- Joins two frame members of a drone and carries a folding rotor arm; 2,000 a year, outdoors.
- Datum: where the members' axes cross; x forward, y left, z up.
- Boxes with 2 mm walls: rail 30 × 50, ends at x = −45; cross member 40 × 50, ends at y = 37.
- Arm: stop face at (−5, −34, 0), heading 58° right of forward, rising 0.8°. It folds 123° back.
- Hinge, in a plane tilted 19° about the arm, lower toward the rail: 12 mm bushes with 1 mm flanges, 12 mm out and 37 mm toward the rail; fork gap 34.6 mm.
- Lock roller, 10 × 24 mm: 9 mm out, 48 mm to the other side; swings 19° about a pivot 41 mm out and 40 mm to that side.
- Leg socket below: M6 bolts at (−25, 25) and (19, −8).
- Tank guide on the rail's left side: its M3 screw, at x = −71 and z = 0, goes through the rail's wall into the corner.
- Leads follow the arm's axis through a 25 mm grommet.
- Load: 331 N upward, 634 mm along the arm.

Two spigots, a leaning hinge and a cable way in one piece would turn most of a solid block into chips. I cast it in A356 in a gravity die and bring it to T6, because the lug carries the arm's 210 N m.

The walls have 2° draft, and machined faces get 1.1 mm of stock. The spigots are milled with 0.15 mm play a side, 48 and 50 mm long, and tapped, so that the corner can be unscrewed and changed.

A duct 42 mm deep opens downward, where the leg socket closes it. It lightens the casting and leads the cables round to the arm.

The hinge lug is 32 mm high: with two flanges it leaves 0.6 mm in the fork. It keeps 6 mm of metal round the bushes at its nose. At the upper bush's mouth the body's outer wall trims this to 4.2 mm, and at the lower one the slope under the lug leaves 2.3 mm toward the stop face. Both flanges still seat fully, and the arm's lift presses the lower bush toward the nose, away from the thin edge. On the other side a tongue has an 11.5 mm groove whose flank climbs 4° against the roller's path. This draws the stop faces together and holds itself from a friction of 0.12 at the lock's pins.

A notch above the lug clears the folded fork's upper ear; the lower ear swings past under the body. Powder coat covers all but the machined seats.

The part in build123d (millimetres):

```python
"""Front right corner. The fixed half of a hinge: stop face, lug for the pin, and a tongue with the wedge groove that the lock's roller is driven into."""

import math
from collections import namedtuple
from build123d import *

BOTH = (-1, 1)
CLEAR = {3: 3.4, 4: 4.5, 5: 5.5, 6: 6.6, 8: 8.1}
DRAFT = 1
CAST_DRAFT, CAST_STOCK, CAST_R = 2, 1.1, 1.5  # gravity die castings: draft, least stock on machined faces, inside corners
FRAME_Z, FRAME_H, FRAME_WALL = 618, 50, 2
RAIL_Y, RAIL_W, RAIL_HALF = 167, 30, 223
CROSS_X, CROSS_W, CROSS_HALF = 268, 40, 130
SPIGOT_PLAY, RAIL_SPIGOT, CROSS_SPIGOT, SPIGOT_R = 0.15, 48, 50, 1.5
DUCT_DEPTH, DUCT_DRAFT, RAIL_DUCT, CROSS_DUCT = 42, 3, 17, 19
RAIL_SCREW_X, RAIL_SCREW_Z, RAIL_TOP_SCREW_X = (189, 215), -10, 202
CROSS_SCREW_Y, UNDER_SCREW_X, UNDER_SCREW_Y = (99, 121), 13.5, (88, 121)
LEG_BOLTS = [(-25, -25), (19, 8)]  # from the corner's origin
ARM_START = (263, 201)
ARM_ANGLE = 58
DIHEDRAL = 0.8
HINGE_LEAN, FOLD = 19, 123  # front arms fold back and down, rear arms forward and up
PIN_AT = (12, 37)
KNUCKLE_R = 12
KNUCKLE_H = 32
KNUCKLE_PROUD = 8
LUG_H = 24
BUSH_D = 12
ROOT_SIDE = PIN_AT[1] + KNUCKLE_R
EAR_WAY_W, EAR_WAY_DEPTH, EAR_WAY_SPAN = 10, 5, (34, 47)  # a notch beside the lug takes the folded fork's ear; on this corner only the upper of the two cuts meets metal
CABLE_BORE = 25
CABLE_BORE_DEPTH = 12
ROLLER_AT = (9, -48)
ROLLER_D = 10
LEVER_AT = (41, -40)
LOCK_WEDGE, LOCK_RESERVE, GROOVE_W = 4, 6, 11.5  # degrees of wedge, degrees of lever
TONGUE_L, TONGUE_IN, TONGUE_NECK, TONGUE_OUT = 27, -27.5, -43, -51.8
LEVER_SWING = 19
WEDGE_X = {1: 197, -1: -110}
BATTERY_X = -194
GUIDE_SCREW_Z = 12
Bore = namedtuple("Bore", "at along d depth tapped", defaults=[False])
X, Y, Z = Vector(1, 0, 0), Vector(0, 1, 0), Vector(0, 0, 1)


def sin(degrees):
    return math.sin(math.radians(degrees))


def cos(degrees):
    return math.cos(math.radians(degrees))


def tan(degrees):
    return math.tan(math.radians(degrees))


def corner_place(sx, sy):
    return Pos(sx * CROSS_X, sy * RAIL_Y, FRAME_Z)


def arm_frame(sx, sy):
    heading = math.degrees(math.atan2(sy * sin(ARM_ANGLE), sx * cos(ARM_ANGLE)))
    return Pos(sx * ARM_START[0], sy * ARM_START[1], FRAME_Z) * Rot(Z=heading) * Rot(Y=-DIHEDRAL)


def hinge_frame(sx, sy):
    return arm_frame(sx, sy) * Rot(X=-sx * HINGE_LEAN if sx == sy else 180 + sx * HINGE_LEAN)


def rod(at, along, d, length, mode=Mode.ADD):
    add(Solid.make_cylinder(d / 2, length, Plane(at, z_dir=along)), mode=mode)


def drafted_rod(at, along, d, length, mode=Mode.ADD, draft=DRAFT):
    """A boss or well that has the diameter d at its start, and widens from there."""
    add(Solid.make_cone(d / 2, d / 2 + length * sin(draft), length, Plane(at, z_dir=along)), mode=mode)


def drill(bores):
    add([Solid.make_cylinder(b.d / 2, b.depth, Plane(b.at, z_dir=b.along)) for b in bores], mode=Mode.SUBTRACT)


def outline(corners, plane=Plane.XY):
    """A sketch through corners (x, y) or (x, y, radius)."""
    points = [c[:2] for c in corners]
    clockwise = sum(a[0] * b[1] - a[1] * b[0] for a, b in zip(points, points[1:] + points[:1])) < 0
    with BuildSketch(plane) as sketch:
        Polygon(*(points[::-1] if clockwise else points), align=None)
        for x, y, radius in (c for c in corners if len(c) == 3):
            fillet(sketch.vertices().sort_by_distance((x, y, 0))[0], radius)
    return sketch.sketch


def rectangle(x0, x1, y0, y1, radius=0, plane=Plane.XY):
    return outline([(x, y, radius) if radius else (x, y) for x, y in ((x0, y0), (x1, y0), (x1, y1), (x0, y1))], plane)


def pocket(sketch, depth, angle=CAST_DRAFT, radius=CAST_R):
    """The room that a core leaves: it narrows from its mouth, and its floor has round edges."""
    mouth = Plane(sketch.face())
    inward = Axis(mouth.origin, mouth.z_dir)
    with BuildPart() as room:
        extrude(sketch, depth)
        draft(room.faces().sort_by(inward)[1:-1], mouth, angle)
        fillet(room.faces().sort_by(inward)[-1].edges(), radius)
    return room.part


def corner_holes(sx, sy):
    """The tapped holes of a corner's two spigots."""
    side, end, top = (size / 2 - FRAME_WALL - SPIGOT_PLAY for size in (RAIL_W, CROSS_W, FRAME_H))
    holes = [Bore((sx * (x - CROSS_X), sy * side, RAIL_SCREW_Z), Y * -sy, 4, 8, True) for x in RAIL_SCREW_X]
    holes += [Bore((sx * (RAIL_TOP_SCREW_X - CROSS_X), 0, top), -Z, 4, 8, True)]
    holes += [Bore((0, sy * (y - RAIL_Y), top), -Z, 4, 8, True) for y in CROSS_SCREW_Y]
    holes += [Bore((sx * end, sy * (sum(CROSS_SCREW_Y) / 2 - RAIL_Y), RAIL_SCREW_Z), X * -sx, 4, 9, True)]
    holes += [Bore((a * UNDER_SCREW_X, sy * (y - RAIL_Y), -top), Z, 4, 12, True) for a in BOTH for y in UNDER_SCREW_Y]
    guide = [(WEDGE_X[1], 0, 3)] if sx > 0 else [(BATTERY_X, b * GUIDE_SCREW_Z, 4) for b in BOTH]
    return holes + [Bore((x - sx * CROSS_X, -sy * side, z), Y * sy, d, 8, True) for x, z, d in guide]


def handed(corners, sx, sy=1):
    return [(sx * c[0], sy * c[1], *c[2:]) for c in corners]


def corner_hinge(sx, sy):
    return Plane(corner_place(sx, sy).inverse() * hinge_frame(sx, sy))


def corner_spigots(sx, sy):
    """For the rail and for the cross member: the shoulder's plane, the box's width and the spigot's length."""
    return [(Plane((sx * (RAIL_HALF - CROSS_X), 0, 0), x_dir=Y, z_dir=X * -sx), RAIL_W, RAIL_SPIGOT),
            (Plane((0, sy * (CROSS_HALF - RAIL_Y), 0), x_dir=X, z_dir=Y * -sy), CROSS_W, CROSS_SPIGOT)]


def spigot_section(width):
    across, up = (size / 2 - FRAME_WALL - SPIGOT_PLAY for size in (width, FRAME_H))
    return rectangle(-across, across, -up, up, SPIGOT_R)


def corner_block(sx, sy):
    """A corner's side walls, drafted from its middle; they run on past the hinge."""
    skin = CAST_STOCK + FRAME_H / 2 * tan(CAST_DRAFT)
    rail_end, cross_end, side, end = RAIL_HALF - CROSS_X - skin, CROSS_HALF - RAIL_Y - skin, RAIL_W / 2, CROSS_W / 2
    plan = [(rail_end, side), (rail_end, -side), (-34, -side, 5), (-31, -32, 6), (-end, -32, 3), (-end, cross_end), (end, cross_end), (end, -3, 4), (160, 72), (160, 160), (-42.5, 160), (-42.5, side, 3)]
    with BuildPart() as block:
        extrude(outline(handed(plan, sx, sy)), FRAME_H / 2, both=True, taper=CAST_DRAFT)
        with BuildPart():  # the lug's end stands out under a front corner, and over a rear one
            hinge = corner_hinge(sx, sy)
            extrude(outline(handed(plan, sx, sy)), FRAME_H / 2 + KNUCKLE_PROUD, dir=Z * -sx, taper=CAST_DRAFT)
            split(bisect_by=Plane(hinge.origin + hinge.x_dir * CAST_R - Z * (sx * FRAME_H / 2), z_dir=hinge.x_dir + Z * sx))
    return block.part


def corner_rooms(sx, sy):
    """The cable duct, which narrows at the screw bosses, and a pocket behind the lug. The leg socket closes them from below."""
    rail_tip, cross_tip = RAIL_HALF - CROSS_X - RAIL_SPIGOT - 10, CROSS_HALF - RAIL_Y - CROSS_SPIGOT - 10
    along, across, (first, second) = RAIL_DUCT / 2, CROSS_DUCT / 2, (y - RAIL_Y for y in UNDER_SCREW_Y)
    wall = [(across, cross_tip), (across, first + 3, 4), (across + 3, first + 8, 4), (across + 3, second - 8, 4), (across, second - 3, 4), (across, second + 3, 4), (across + 5.5, second + 12, 4)]
    duct = [(rail_tip, along), (rail_tip, -along), (-44, -along, 4), (-38, -10.5, 4), (-15, -12, 9), *handed(wall, -1)[::-1], *wall, (15, -1, 4), (11, 5, 6), (10, 16.5, 4), (-20.5, 35.5, 4), (-37.5, along, 4)]
    floor = Plane.XY.offset(-FRAME_H / 2)
    return [pocket(outline(handed(plan, sx, sy), floor), DUCT_DEPTH, DUCT_DRAFT) for plan in (duct, [(-37, 15.5, 3), (-23, 38, 3), (-37, 46, 3)])]


FOLDED_ALONG, FOLDED_OUT = Vector(cos(FOLD), sin(FOLD)), Vector(sin(FOLD), -cos(FOLD))
FOLDED_FLAT, LUG_FOOT = KNUCKLE_R + 0.6, PIN_AT[1] - KNUCKLE_R


def hinge_front():
    """What the die's slide forms on a corner: the stop face, the flat that clears the folded root, lug, tongue and cable way."""
    flat, face, lean = Vector(PIN_AT) - FOLDED_OUT * FOLDED_FLAT, CAST_STOCK, tan(CAST_DRAFT + DIHEDRAL)
    crease, far = flat - FOLDED_ALONG * ((flat.X - face) / FOLDED_ALONG.X), flat + FOLDED_ALONG * 200
    nose = PIN_AT[0] + KNUCKLE_R
    lug = [(-15, LUG_FOOT - 2 * CAST_STOCK), (PIN_AT[0] - 3, LUG_FOOT - CAST_STOCK, 6), (nose, LUG_FOOT + 3, KNUCKLE_R - 0.5), (nose, ROOT_SIDE - 0.3, KNUCKLE_R), (-15, ROOT_SIDE + 0.9)]
    tongue = [(-5, TONGUE_IN + 2 * CAST_STOCK), (TONGUE_L, TONGUE_IN + CAST_STOCK, 1.5), (TONGUE_L, TONGUE_NECK, 2), (TONGUE_L - 8, TONGUE_OUT, 2), (-5, TONGUE_OUT - 0.8)]
    with BuildPart() as front:
        extrude(outline([(face, -200), (face, crease.Y), (far.X, far.Y), (-200, far.Y), (-200, -200)]), 100, both=True)
        for side_view, length, height in ((lug, nose, KNUCKLE_H), (tongue, TONGUE_L, LUG_H)):
            half = [(-15, height / 2 + CAST_STOCK + (length + 15) * lean), (length + 1, height / 2 + CAST_STOCK - lean)]
            with BuildPart():
                extrude(outline(side_view), LUG_H, both=True)
                extrude(outline(half + handed(half, 1, -1)[::-1], Plane.XZ), 60, both=True, mode=Mode.INTERSECT)
        drafted_rod((-CABLE_BORE_DEPTH, 0, 0), X, CABLE_BORE - 3 * CAST_STOCK, CABLE_BORE_DEPTH + 2, Mode.SUBTRACT, CAST_DRAFT + DIHEDRAL)
    return front.part


def corner_casting(sx, sy):
    top = FRAME_H / 2 - FRAME_WALL - SPIGOT_PLAY + CAST_STOCK
    skin = CAST_STOCK + top * tan(CAST_DRAFT)
    with BuildPart() as casting:
        add(corner_block(sx, sy))
        add(corner_hinge(sx, sy) * hinge_front(), mode=Mode.INTERSECT)
        for shoulder, width, length in corner_spigots(sx, sy):
            half = width / 2 - FRAME_WALL - SPIGOT_PLAY + skin
            extrude(rectangle(-5, length + skin, -half, half, plane=Plane(shoulder.origin, x_dir=shoulder.z_dir, z_dir=Z)), top, both=True, taper=CAST_DRAFT)
        add(corner_rooms(sx, sy), mode=Mode.SUBTRACT)
    return casting.part


def hinge_lands():
    """Seen along the arm: the lug and the tongue, round which the stop face is milled."""
    return [rectangle(y0, y1, -h / 2, h / 2, plane=Plane.YZ) for y0, y1, h in ((LUG_FOOT, ROOT_SIDE + 2, KNUCKLE_H), (TONGUE_OUT - 1, TONGUE_IN, LUG_H))]


def lock_groove():
    wedge = (Vector(ROLLER_AT) - Vector(LEVER_AT)).rotate(Axis.Z, LOCK_WEDGE)
    with BuildSketch() as groove:
        with BuildLine(mode=Mode.PRIVATE):
            path = CenterArc(Vector(ROLLER_AT) - wedge, wedge.length + (GROOVE_W - ROLLER_D) / 2, math.degrees(math.atan2(wedge.Y, wedge.X)) - LOCK_RESERVE, LOCK_RESERVE + LEVER_SWING)
        SlotArc(path, GROOVE_W)
    return groove.sketch


def leg_bolt_holes(sx, sy):
    return [Bore((x, y, -FRAME_H / 2), Z, CLEAR[6], FRAME_H + 1) for x, y in handed(LEG_BOLTS, sx, sy)]


sx = 1
sy = -1

with BuildPart() as hinge_cuts:
    extrude(rectangle(-80, 80, -60, 60, plane=Plane.YZ) - hinge_lands(), TONGUE_L + 1)
    with BuildSketch(Plane.YZ), Locations(*((sum(EAR_WAY_SPAN) / 2, b * (KNUCKLE_H + EAR_WAY_W) / 2) for b in BOTH)):
        SlotCenterToCenter(EAR_WAY_SPAN[1] - EAR_WAY_SPAN[0], EAR_WAY_W)
    extrude(amount=-EAR_WAY_DEPTH)
    extrude(lock_groove(), LUG_H, both=True)
    rod((*PIN_AT, -LUG_H), Z, BUSH_D, 2 * LUG_H)
    rod((1, 0, 0), -X, CABLE_BORE, CABLE_BORE_DEPTH + 1)
with BuildPart() as corner:
    add(corner_casting(sx, sy))
    add(corner_hinge(sx, sy) * hinge_cuts.part, mode=Mode.SUBTRACT)
    for shoulder, width, length in corner_spigots(sx, sy):
        extrude(shoulder * (rectangle(-width, width, -FRAME_H, FRAME_H) - spigot_section(width)), length, mode=Mode.SUBTRACT)
        split(bisect_by=shoulder.offset(length), keep=Keep.BOTTOM)
    drill(corner_holes(sx, sy) + leg_bolt_holes(sx, sy))

result = corner.part
```
